- Holds a disc spring on a plastic guide sleeve inside a clutch release bearing.
- Sleeve: 36.4 mm outside, with a groove 0.9 mm wide whose floor is 34.8 ± 0.12 mm. The front end starts at 34.2 mm and ramps up to 36.4 mm.
- The ring is pushed on from the front by a machine and must stay in the groove without rattling.
- Spring: 36.7 mm bore. Its inner edge stands on the ring's rear face and pushes it forward with 230 N, at most 270 N.
- -40 to 120 °C, greased surroundings.
- Yearly need: 300,000.

A slit ring of hard spring strip can open over the sleeve and close again, and one blanking stroke makes it. It is 0.8 mm thick for the 0.9 mm groove.

The free bore is 34.5 mm. Even the smallest groove floor, 34.68 mm, is larger, so the ring always grips. The bore also passes over the sleeve's 34.2 mm tip, and the ramp does the opening.

The outside is 39.4 mm, which puts 1.35 mm of steel under the spring beyond its bore. The ring is then 2.45 mm wide. Opening it to 36.4 mm bends it by about 0.3% strain on average and up to twice that opposite the slit, which is near the elastic limit of hard strip; first parts must confirm it.

The groove's wall is 0.8 mm deep, so 270 N presses the plastic with only 270 / (π × 35.6 × 0.8) = 3 MPa. The slit is 2 mm wide and its corners are rounded.

CAD program (OpenSCAD, mm):

```openscad
// Retaining ring. Slit, so that it opens on the sleeve's ramp and springs into the groove.

$fn = 96;

OUTER_REAR = 20;

SPRING_D = 52;
SPRING_BORE = 36.7;
SPRING_T = 0.8;
SPRING_CONE = 6;
PRELOAD = 0.5;
SPRING_RISE = (SPRING_D - SPRING_BORE) / 2 * tan(SPRING_CONE);
SPRING_DEPTH = SPRING_T / cos(SPRING_CONE);
SPRING_Z = OUTER_REAR + PRELOAD - SPRING_RISE - SPRING_DEPTH;

RETAINER_D = 39.4;
RETAINER_BORE = 34.5;
RETAINER_T = 0.8;
RETAINER_SLIT = 2;
GROOVE_Z = SPRING_Z - RETAINER_T;

module slit() {
    translate([0, -RETAINER_SLIT / 2])
        square([RETAINER_D, RETAINER_SLIT]);
}

module ring() {
    translate([0, 0, GROOVE_Z])
        linear_extrude(RETAINER_T)
            offset(r = RETAINER_T / 2)
                offset(delta = -RETAINER_T / 2)
                    difference() {
                        circle(d = RETAINER_D, $fn = 360);
                        circle(d = RETAINER_BORE, $fn = 360);
                        slit();
                    }
}

ring();
```
